Closes the top of a gripper's air cylinder and bolts the gripper to the robot. Datum: centre of the joint with the cylinder, z up, y to the back.

- Cylinder: 64 x 39.6 mm, bore 32 mm, up to 8 bar. M4 threads on 56.4 x 32 mm, and a 4 mm dowel at (-26, 0) standing 4 mm out.
- The piston stops against the cap at z -6. It touches with its rim only; inside is a recess 25.2 mm across.
- Opening air arrives at (23.5, 0) and must reach the bore. Round it, an O-ring 4 x 1.5 mm lies in a seat 7 mm across in the cylinder's top and seals against the cap's flat underside.
- Two 4 mm switches go down into slots at x ±10.5, y 16.8.
- Robot plate on top: M5 on 40 x 20 mm, spigot 20 mm across and 2 mm high, 4 mm dowel at (-16, 0) standing out 5 mm. No screw head may rise above this face.
- Needed: 500 a year.

At 8 bar the air in the bore and inside the air way's O-ring lifts the cap with (804 + 38) × 0.8 = 674 N, or 168 N on each M4 screw, so 6061-T6 is ample. It is milled and anodised.

A spigot 31.94 mm across and 6 mm long centres the cap, carries the O-ring, and is the piston's upper stop. The plate is 11 mm thick: the M5 holes are drilled 9 mm deep and stay closed at the bottom. At the corners it drops to 7 mm, which puts the 4 mm screw heads level with the top.

Air enters at x 23.5, follows a cross drilling at z 5, and comes down at x 10. There it faces the piston's recess, so the rim can't shut it. A sealed set screw plugs the cross drilling. The dowel lets the cap on one way round only, with the air ways in line. Two 5.2 mm notches in the back edge let the switches in.

The model, in CadQuery:

```python
"""Cap."""

import cadquery as cq

LEAD, FINE_LEAD = 0.3, 0.2  # lead-in at the mouth of a hole or seat; of a thread or shallow seat
CORNER = 1.5  # chamfer of the upright edges
TAP_DRILL = {2: 1.6, 4: 3.3, 5: 4.2}
M4_CLEAR = 4.5
BODY_W = 64
BODY_D = 39.6
BORE = 32
PORT_X = 23.5
AIR_D = 3
CAP_AIR_X = 10
CAP_SCREW_PITCH = (56.4, 32)
DOWEL_D = 4
DOWEL_SLIP_DEPTH = 5.6
DOWEL_SLIP_D = 4.03
CAP_DOWEL = (-26, 0)  # lets the cap on one way round only, with its air way over the body's
SWITCH_X = 10.5
SWITCH_Y = 16.8
CAP_H, CAP_RIM = 11, 7
RELIEF_R, RELIEF_CHAMFER = 3.9, 0.7
SPIGOT_D, SPIGOT_H, SPIGOT_LEAD = 31.94, 6, 0.5
CAP_GROOVE_D, CAP_GROOVE_W, CAP_GROOVE_Z = 28.9, 2.7, -3.1  # for O-ring 28.5 x 2
CROSS_Z = 5
PLUG_THREAD = 5.5
SWITCH_NOTCH_W = 5.2
FLANGE_PITCH, FLANGE_THREAD, FLANGE_DRILLED = (40, 20), 7.5, 9  # end mounting, 4 x M5, in line with the wrist; it leaves switches and ports free
PILOT_D, PILOT_DEPTH, FLANGE_PIN, FLANGE_PIN_DEPTH = 20, 2.5, (-16, 0), 5.6  # both H7, for the adapter's spigot and dowel


def corners(pitch):
    """The four places of a rectangular pattern."""
    return [(sx * pitch[0] / 2, sy * pitch[1] / 2) for sx, sy in ((1, 1), (-1, 1), (-1, -1), (1, -1))]


def seat(body, mouth, points, d, depth, lead=LEAD):
    """A flat-bottomed hole with a chamfered mouth."""
    return body.copyWorkplane(mouth).pushPoints(points).cskHole(d, d + 2 * lead, 90, depth)


def tapped(body, mouth, points, size, thread, drilled):
    body = seat(body, mouth, points, size, thread, FINE_LEAD)
    return body.copyWorkplane(mouth).pushPoints(points).hole(TAP_DRILL[size], drilled)


def crown():
    """The cap's raised middle, relieved round the four screw heads."""
    reliefs = (
        cq.Workplane("XY")
        .pushPoints(corners((BODY_W, BODY_D)))
        .rect(BODY_W - CAP_SCREW_PITCH[0] + 2 * RELIEF_R, BODY_D - CAP_SCREW_PITCH[1] + 2 * RELIEF_R)
        .extrude(CAP_H)
        .edges("|Z")
        .fillet(RELIEF_R)
    )
    return (
        cq.Workplane("XY")
        .rect(BODY_W, BODY_D)
        .extrude(CAP_H)
        .cut(reliefs)
        .edges("|Z")
        .edges(">X or <X or >Y or <Y")
        .chamfer(RELIEF_CHAMFER)
    )


rim = cq.Workplane("XY").rect(BODY_W, BODY_D).extrude(CAP_RIM).edges("|Z").chamfer(CORNER)
notches = (
    cq.Workplane("XY")
    .pushPoints([(SWITCH_X, BODY_D / 2), (-SWITCH_X, BODY_D / 2)])
    .slot2D(BODY_D - 2 * SWITCH_Y + SWITCH_NOTCH_W, SWITCH_NOTCH_W, 90)
    .extrude(CAP_H)
)
spigot = cq.Workplane("XY").circle(SPIGOT_D / 2).extrude(-SPIGOT_H).faces("<Z").edges().chamfer(SPIGOT_LEAD)
groove = (
    cq.Workplane("XY", origin=(0, 0, CAP_GROOVE_Z))
    .circle(BORE / 2)
    .circle(CAP_GROOVE_D / 2)
    .extrude(CAP_GROOVE_W / 2, both=True)
)
cap = rim.union(crown()).cut(notches).union(spigot.cut(groove))

top = cq.Workplane("XY", origin=(0, 0, CAP_H))
cap = cap.copyWorkplane(top).pushPoints(corners(CAP_SCREW_PITCH)).hole(M4_CLEAR)

# Opening air: up from the body, along the cross drilling, down through the spigot
cap = (
    cap.copyWorkplane(cq.Workplane("XY", origin=(0, 0, CROSS_Z)))
    .pushPoints([(PORT_X, 0), (CAP_AIR_X, 0)])
    .hole(AIR_D, CROSS_Z + SPIGOT_H)
)
side = cq.Workplane("YZ", origin=(BODY_W / 2, 0, CROSS_Z))
cap = tapped(cap, side, [(0, 0)], 4, PLUG_THREAD, BODY_W / 2 - CAP_AIR_X + AIR_D / 2)
underside = cq.Workplane("YX", origin=(*CAP_DOWEL, 0))
cap = seat(cap, underside, [(0, 0)], DOWEL_SLIP_D, DOWEL_SLIP_DEPTH)

# End mounting
cap = cap.copyWorkplane(top).pushPoints([(0, 0)]).hole(PILOT_D, PILOT_DEPTH)
cap = cap.faces(">Z").edges(cq.selectors.RadiusNthSelector(-1)).chamfer(LEAD)
cap = seat(cap, top, [FLANGE_PIN], DOWEL_D, FLANGE_PIN_DEPTH)
cap = tapped(cap, top, corners(FLANGE_PITCH), 5, FLANGE_THREAD, FLANGE_DRILLED)

result = cap
```
